After assembly, each of our underwater robots is trimmed in a pool by moving weights along its two skids. We need that weight: four per robot, 80 a year.

A skid is an upright plastic plate, 12.7 mm thick. It has a row of 5.5 mm holes at a pitch of 57 mm. The robot's belly is 24 mm above the row, and the ground 26 mm below it. One weight goes on each face of the skid, and M5 x 40 bolts pass through both; their lock nuts need 6.2 mm.

Each weight should be 160 to 200 g in air. It must fit either face and any station without being turned a special way. It gets dragged over concrete, sits in sea water for days, and must not upset the zinc anodes' work more than the robot's other stainless parts do.

The weight should be dense, hard and indifferent to salt. Lead is denser but soft, and hands touch it; painted steel would rust at the first scrape. I choose 316 stainless plate, cut by laser, tumbled and passivated.

A block of 80 x 36 x 7.94 mm, less its corners and holes, has 22.2 cm³ and weighs about 178 g. Two holes of 5.5 mm stand 57 mm apart, one pitch of the skid, so the weight can't swing and moves on by single steps.

At 36 mm high it keeps 6 mm from the belly and 8 mm from the ground. The outline is the same from either side and either end, so it can't be fitted wrongly. The corners have a radius of 6 mm, so they don't snag.

Two weights and the skid make a pack of 28.6 mm. With the nut that is 34.8, within the 40 mm bolt.

The model, in CadQuery:

```python
"""Trim weight."""

import cadquery as cq

SHELL_LENGTH = 380
SEAM_INSET, SEAM_COUNT = 19, 4  # seam screws
SEAM_Z = [-SEAM_INSET - k * (SHELL_LENGTH - 2 * SEAM_INSET) / (SEAM_COUNT - 1) for k in range(SEAM_COUNT)]
CLEAR = {2: 2.4, 2.5: 2.9, 3: 3.4, 4: 4.5, 5: 5.5, 6: 6.6, 10: 10.2}  # clearance holes by screw size
BALLAST_SIZE, BALLAST_PITCH = (80, 36, 7.94), (SEAM_Z[0] - SEAM_Z[1]) / 2
BALLAST_HOLES = [(way * BALLAST_PITCH / 2, 0) for way in (1, -1)]

result = (
    cq.Workplane("XY")
    .box(*BALLAST_SIZE, centered=(True, True, False))
    .edges("|Z")
    .fillet(6)
    .faces(">Z")
    .workplane(origin=(0, 0, 0))
    .pushPoints(BALLAST_HOLES)
    .hole(CLEAR[5])
)
```
